Two adhesive pumps ride up and down a bracket on this carriage. Datum: x across the slide, y up it, z from the pumps' plane toward the bracket.

- Bracket: bar 50 wide and 10 thick, near face at z = 28.5. A T-block in its slot is held from this plate by M4 screws at (0, ±10).
- Pumps: mounting flats at z = 10; bodies elsewhere reach z = 17.5. M5 screws at (13.65, -38.36) and (-9.70, -36.85), reaching 10 deep; 5 mm pins at (36.70, -39.85) and (-32.75, -35.36), 8 deep.
- Lower edge, y = -60: rests on a stop screw. Lock block on M4 at x = -32 and -16, cable bracket on M4 at x = 14 and 26, all at z = 23.5.
- Right edge, x = 42: socket block on M2.5 at y = 35.6 and 44.8, z = 23.
- Load: 72 N up the slide, plus 24 N from the pumps' weight and inertia.
- 200 a year.

The plate must slide freely by hand yet keep the pumps square, so guide length matters more than strength. It is milled from 6061-T6, 84 x 120 mm.

Rails 8 deep straddle the bar with 0.1 mm of play in all. They are relieved by 2 mm over the middle and touch only near their ends, where they resist tilt best.

The front face lies at z = 18.5, 1 mm clear of the pump bodies. Two pads rise 8.5 mm from it to the mounting flats. Each is a 10 mm wide slot shape that joins one screw to its pin, so only these small faces need to be true to each other.

The T-block's screw heads are sunk 4 mm into the front. The lower and right edges are plain faces with tapped holes for the add-on pieces. Two countersunk M5 holes on the centre line are spare.

The model, in CadQuery:

```python
"""Slide plate."""

import cadquery as cq

M2_5, M4, M5 = (2.5, 0.45), (4, 0.7), (5, 0.8)  # diameter, pitch
CLEARANCE = {M2_5: 2.7, M4: 4.5, M5: 5.5}
LEAD_IN = 0.5
SLIDE_PLAY = 0.1
RECESS_Y = 10
MOUNT_Z = 158
MOUNT_X = 11.7
DOWEL_X = 34.8
DOWEL_D = 5
SLIDE_AT, SLIDE_ANGLE = (-4.4, 195.4), 3.7
PLATE_W, PLATE_L, PLATE_CORNER = 84, 120, 5
PLATE_Z = 18.5
LEG_Z = 28.5
RAIL_Z = 36.5
LEG_W = 50
RAIL_RELIEF, RELIEF_Y = 2, (35.5, 40)
RELIEF_RADIUS = 6
BLOCK_SCREWS = [(0, -10), (0, 10)]
M4_BORE, M4_SINK = 8, 4
SPARE_HOLES, SPARE_DEPTH, SPARE_SINK = [(0, -26.7), (0, -51.7)], 5.5, 6
PAD_W, PAD_SCREW_DEPTH, DOWEL_DEPTH = 10, 11.5, 8
EDGE_Z, EDGE_DEPTH, LOCK_SCREW_X, BRACKET_SCREW_X = 23.5, 9.5, (-32, -16), (14, 26)
JUNCTION_Y = 40.2
JUNCTION_PITCH = 9.2
JUNCTION_SCREW_Z = 23
JUNCTION_DEPTH = 6
SLIDE = (
    cq.Location((SLIDE_AT[0], 0, SLIDE_AT[1]))
    * cq.Location((0, 0, 0), (1, 0, 0), 90)
    * cq.Location((0, 0, 0), (0, 0, 1), SLIDE_ANGLE)
)
SIDES = (-1, 1)  # pump A, pump B


def pump_points(x):
    """The points at x to either side of the pump mount, seen from the slide."""
    return [(SLIDE.inverse * cq.Location((side * x, 0, MOUNT_Z))).toTuple()[0][:2] for side in SIDES]


PAD_SCREWS, PAD_DOWELS = pump_points(MOUNT_X), pump_points(DOWEL_X)
JUNCTION_SCREW_Y = [JUNCTION_Y + side * JUNCTION_PITCH / 2 for side in SIDES]


def tap_drill(thread):
    return round((thread[0] - thread[1]) * 20) / 20


def drilled_depth(thread, depth):
    return depth + 2 * thread[1]


def hole(at, diameter, depth):
    return at.circle(diameter / 2).extrude(depth)


def tapped(at, thread, depth):
    return hole(at, thread[0], depth).union(hole(at, tap_drill(thread), drilled_depth(thread, depth)))


def counterbored(at, thread, bore, sink, depth):
    return hole(at, bore, sink).union(hole(at, CLEARANCE[thread], depth))


x, y, rail = PLATE_W / 2, PLATE_L / 2, (LEG_W + SLIDE_PLAY) / 2
plate = (
    cq.Workplane("XY", origin=(0, 0, PLATE_Z))
    .box(PLATE_W, PLATE_L, RAIL_Z - PLATE_Z, centered=(True, True, False))
    .edges("|Z")
    .chamfer(PLATE_CORNER)
)

# The rails guide at their ends only.
side = [(rail + LEAD_IN, -y), (rail, LEAD_IN - y), (rail, -RELIEF_Y[1]), (rail + RAIL_RELIEF, -RELIEF_Y[0])]
side += [(px, -py) for px, py in reversed(side)]
corners = side + [(-px, py) for px, py in reversed(side)]
channel = cq.Sketch().polygon(corners + corners[:1]).vertices(">X or <X").fillet(RELIEF_RADIUS)
plate = plate.cut(cq.Workplane("XY", origin=(0, 0, LEG_Z)).placeSketch(channel).extrude(RAIL_Z - LEG_Z))

# a pad under each pump housing
recess = cq.Workplane("XY", origin=(0, 0, RECESS_Y))
plate = plate.union(
    recess.pushPoints(pump_points((MOUNT_X + DOWEL_X) / 2))
    .slot2D(DOWEL_X - MOUNT_X + PAD_W, PAD_W, -SLIDE_ANGLE)
    .extrude(PLATE_Z - RECESS_Y)
)
plate = plate.cut(tapped(recess.pushPoints(PAD_SCREWS), M5, PAD_SCREW_DEPTH))
plate = plate.cut(hole(recess.pushPoints(PAD_DOWELS), DOWEL_D, DOWEL_DEPTH))

underside = cq.Workplane("XY", origin=(0, 0, PLATE_Z))
plate = plate.cut(counterbored(underside.pushPoints(BLOCK_SCREWS), M4, M4_BORE, M4_SINK, LEG_Z - PLATE_Z))
spares = underside.pushPoints(SPARE_HOLES)
plate = plate.cut(tapped(spares, M5, SPARE_DEPTH))
sink = cq.Solid.makeCone(SPARE_SINK / 2, 0, SPARE_SINK / 2)
plate = plate.cut(spares.eachpoint(sink, useLocalCoordinates=True))

edge = cq.Workplane("ZX", origin=(0, -y, EDGE_Z))
edge_screws = edge.pushPoints([(0, at) for at in LOCK_SCREW_X + BRACKET_SCREW_X])
plate = plate.cut(tapped(edge_screws, M4, EDGE_DEPTH))

junction = cq.Workplane("ZY", origin=(x, 0, JUNCTION_SCREW_Z))
junction_screws = junction.pushPoints([(0, at) for at in JUNCTION_SCREW_Y])
plate = plate.cut(tapped(junction_screws, M2_5, JUNCTION_DEPTH))

result = plate
```
